A piston for a 12 mm bore is made in two halves on the rod's neck; this is the front one. Its front face is the datum, with depth counted toward the rear.

At 0 the rod's 6 mm shoulder bears on it, round a 4.17 mm neck. The same face strikes a 10.4 x 7.2 mm cushion ring and, in an overload, a metal ring of 12.3 x 10.6 mm. At 1.6 mm the rear half's hub, 5.9 mm across and 2.1 mm long, presses against it with 2000 N. That hub carries a ring magnet of 8.5 x 6 x 2 mm, which must not be squeezed. From 3.7 mm on sits the piston seal, whose foot is 10 mm across and needs a flank to lean on.

A split guide band, 11.85 mm outside, 10.4 mm inside and 2.1 mm wide, has to ride on this half and keep metal off the bore. Stop blows reach 450 N.

Everything here is round and must run true to the neck, so the part is turned from 6061-T6 bar, with bore and band groove in one chucking.

It is a cup 3.7 mm long. The 1.6 mm floor is clamped between shoulder and hub. The hub's contact ring is about 9.3 mm², so 2000 N presses with 215 MPa, below the alloy's yield of about 275 MPa but not by much.

The cup's bore is 8.7 mm and 2.1 mm deep. It clears the 8.5 mm magnet all round. The floor stops on the hub, which is 0.1 mm longer than the magnet is thick, and so never clamps the magnet. The rim ends at 3.7 mm and forms the seal's front flank.

Outside, the cup is 11.7 mm, smaller than the band's 11.85 mm, so the band meets the bore first. The band's groove is 2.2 mm wide with a 10.4 mm floor, and leaves 0.85 mm of wall over the magnet.

CAD program (FreeCAD, mm):

```python
"""Front piston half. A cup over the magnet, with the guide band's groove; its rim is one flank of the seal's groove. The face that meets the cushion lies on z = 0."""

import math
import FreeCAD as App
import Part
from FreeCAD import Vector

STROKE = 40
BARREL_L = STROKE + 14
EDGE = 0.2  # broken edges
LEAD = 0.3  # lead-in of seats and rods
SPIGOT_L = 2.5
SEAT_LEAD_ANGLE = 30
CUSHION_T = 3
CUSHION_SEAT_L = 2.1
NECK_D = 4.2
PISTON_L = BARREL_L - STROKE - 2 * (SPIGOT_L - CUSHION_SEAT_L + CUSHION_T)
HALF_D = 11.7
FLANGE_T = 1
SEAL_SEAT_L = 2.5
HUB_L = 2.1
HUB_END = FLANGE_T + SEAL_SEAT_L + HUB_L
CUP_BORE, CUP_FLOOR = 8.7, PISTON_L - HUB_END
CUP_L = CUP_FLOOR + HUB_L
BAND_ID = 10.4
BAND_GROOVE_W = 2.2


def half_section(points):
    """What a round piece is revolved from: (radius, z)."""
    corners = [Vector(x, 0, z) for x, z in points]
    return Part.Face(Part.makePolygon(corners + corners[:1]))


def seat(d, depth, lead=LEAD, angle=45):
    """A flat-bottomed bore down from z = 0, with its lead-in."""
    section = half_section([(0, 0), (d / 2 + lead * math.tan(math.radians(angle)), 0), (d / 2, -lead), (d / 2, -depth), (0, -depth)])
    return section.revolve(Vector(0, 0, 0), Vector(0, 0, 1), 360)


def on_face(z, way):
    """Place for a hole in the face at z that looks along way * z."""
    return App.Placement(Vector(0, 0, z), App.Rotation(Vector(1, 0, 0), 0 if way > 0 else 180))


r, edge = HALF_D / 2, EDGE / 2
section = half_section([(0, 0), (r - edge, 0), (r, edge), (r, CUP_L - edge), (r - edge, CUP_L), (0, CUP_L)])
half = section.revolve(Vector(0, 0, 0), Vector(0, 0, 1), 360)

groove_base = Vector(0, 0, (CUP_L - BAND_GROOVE_W) / 2)
groove = Part.makeCylinder(r + 1, BAND_GROOVE_W, groove_base)
groove = groove.cut(Part.makeCylinder(BAND_ID / 2, BAND_GROOVE_W, groove_base))
half = half.cut(groove)

half = half.cut(seat(CUP_BORE, HUB_L, LEAD, SEAT_LEAD_ANGLE).transformed(on_face(CUP_L, 1).toMatrix()))
half = half.cut(seat(NECK_D, CUP_L).transformed(on_face(0, -1).toMatrix()))

result = half.removeSplitter()
Part.show(result)
```
